The backlash of a small gear drive is set by the height of the servo tray above its base. A packing piece is needed between the two, one at each end of the tray, twenty a year in the nominal thickness.

- The nominal gap is 0.3 mm, and fitting may call for anything from 0 to 0.6 mm. A change of 0.1 mm moves the backlash by 0.07 mm, so thickness must be even.
- Datum: the centre of the base. The base is 32 mm deep, Y −16 to 16.
- Two M2 screws pass through the gap at X 14 and 20, both at Y −11.
- A raised key ends at X 10, and a gusset begins at X 23.5.
- It must go in and out with the tray in place and its screws loosened, not removed.
- It is clamped flat, and sees no other load.

Thickness is the whole function, so I start from polyester shim stock, which is bought to thickness, and only cut its outline. A laser does that without a tool. Any bead of melt along the edge is scraped off, as it would add to the height. Other thicknesses use the same outline.

The piece is 12 × 32 mm, from X 11 to 23. It supports the tray over the base's full depth and stays clear of the key and the gusset. Its corners are rounded to 0.8 mm.

Plain holes would mean taking the screws out. Instead, two slots 2.4 mm wide run from the edge at Y −16 to the screws at Y −11, so the shim slides in round the loosened screws. The slots are only 5 mm long to the screws' centres, which leaves most of the area whole under the clamp.

The part in CadQuery (millimetres):

```python
"""Tray shim. Forked, so that it slides in under the loosened screws."""

import cadquery as cq

FRAME_D = 32
SHIM_X, SHIM_W, SHIM_T = 17, 12, 0.3                                        # 0 to 0.6 as the mesh needs; 0.1 takes up 0.07 of backlash
TRAY_SCREWS = ((14, -11), (20, -11), (-14, 11), (-20, 11))                  # the first two pass through this shim, the others are at the tray's other end
M2_CLEAR = 2.4

shim = (
    cq.Workplane("XY")
    .center(SHIM_X, 0)
    .box(SHIM_W, FRAME_D, SHIM_T, centered=(True, True, False))
    .edges("|Z")
    .fillet(0.8)
)
for x, y in TRAY_SCREWS[:2]:
    shim = shim.cut(
        cq.Workplane("XY")
        .center(x, -FRAME_D / 2)
        .slot2D(2 * (y + FRAME_D / 2) + M2_CLEAR, M2_CLEAR, 90)
        .extrude(SHIM_T)
    )

result = shim
```
